An electrode arm in a protein analyzer swings up through 90 degrees and must lock at both ends of its travel. This block is its fixed pivot. All sizes run from the pivot axis, which lies level and parallel to the optical plate.

The plate's face is 7 mm behind the axis. It has clearance holes for two M3 screws, 6 mm to each side of the middle, level with the axis; the screws enter the block by 6 mm. The arm's ears are 40.4 mm apart and turn on two bought shoulder screws, whose M3 threads reach 7 mm into the block's ends. A cross bar of the arm passes round the axis at a distance of 6.5 mm.

In the bar's middle slides a sprung latch pin of bronze. Its tip, 2.97 mm across, reaches to 2.5 mm from the axis, coming from the front with the arm down and from above with it raised. Foam under the arm loads the tip sideways with about 27 N, and play there slackens the foam. Acid and base vapour, 70% ethanol. 200 pieces yearly.

The cross bar decides the section. It passes at 6.5 mm, and the corner of a 10 mm square bar would stand 7.1 mm from the axis. The front is therefore a round nose of 5 mm radius, which leaves 1.5 mm all the way round. Behind it the bar runs back square to the plate.

The block is 40 mm long, 0.2 mm short of the ears at each end. The M3 threads in the ends are 9.5 mm deep, more than the shoulder screws reach, and are drilled in one jig so that both ends share one axis.

Two sockets, one facing forwards and one upwards, lock the arm down and raised. They are reamed to 3 mm, so the pin has 0.03 mm of play, and are 2.8 mm deep, so its 2.5 mm tip doesn't touch the bottom. The 27 N press on about 3 x 2 mm of socket wall, 4.5 MPa.

It is milled from 303 stainless bar and passivated. The steel stands the vapours, holds small threads well and gives the bronze pin a harder partner.

The part in FreeCAD (millimetres):

```python
"""Pivot block."""

import FreeCAD as App
import Part
from FreeCAD import Vector

X, Y, Z = Vector(1, 0, 0), Vector(0, 1, 0), Vector(0, 0, 1)
BOTH = (-1, 1)
PITCH = {2.5: 0.45, 3: 0.5, 4: 0.7, 5: 0.8, 6: 1}
DEEP, LONG_M3 = {3: 7, 4: 9.5}, 9.5  # blind threads
PIVOT_X = 7
PIVOT_R = 5
PIVOT_L = 40
PIVOT_SCREWS = (-6, 6)
LATCH_HOLE = 3
LATCH_TIP = 2.5
OVERRUN = 1  # drills start this far outside the part


def holes(shape, points, way, d, depth):
    for p in points:
        start = p - way * OVERRUN
        shape = shape.cut(Part.makeCylinder(d / 2, depth + OVERRUN, start, way))
    return shape


def tapped(shape, points, way, d, depth=None):
    """Blind threads, drilled two pitches deeper."""
    depth = depth or DEEP[d]
    shape = holes(shape, points, way, d, depth)
    return holes(shape, points, way, d - PITCH[d], depth + 2 * PITCH[d])


def reamed(shape, point, way, d, depth):
    """A blind fit, drilled a little deeper."""
    shape = holes(shape, [point], way, d, depth)
    return holes(shape, [point], way, round(d - 0.15, 1), depth + 0.5)


def nosed_bar(behind, length):
    """A bar along y with a round nose about the origin."""
    y = -length / 2
    low, high = Vector(0, y, -PIVOT_R), Vector(0, y, PIVOT_R)
    nose = Part.Arc(low, Vector(PIVOT_R, y, 0), high).toShape()
    back = Part.makePolygon([
        high,
        Vector(-behind, y, PIVOT_R),
        Vector(-behind, y, -PIVOT_R),
        low,
    ])
    profile = Part.Face(Part.Wire([nose] + back.Edges))
    return profile.extrude(Vector(0, length, 0))


pivot = nosed_bar(PIVOT_X, PIVOT_L)
for way in (X, Z):
    pivot = reamed(pivot, way * PIVOT_R, way * -1, LATCH_HOLE, LATCH_TIP + 0.3)
for s in BOTH:
    pivot = tapped(pivot, [Vector(0, s * PIVOT_L / 2, 0)], Y * -s, 3, LONG_M3)
pivot = tapped(pivot, [Vector(-PIVOT_X, y, 0) for y in PIVOT_SCREWS], X, 3)

result = pivot
Part.show(result)
```
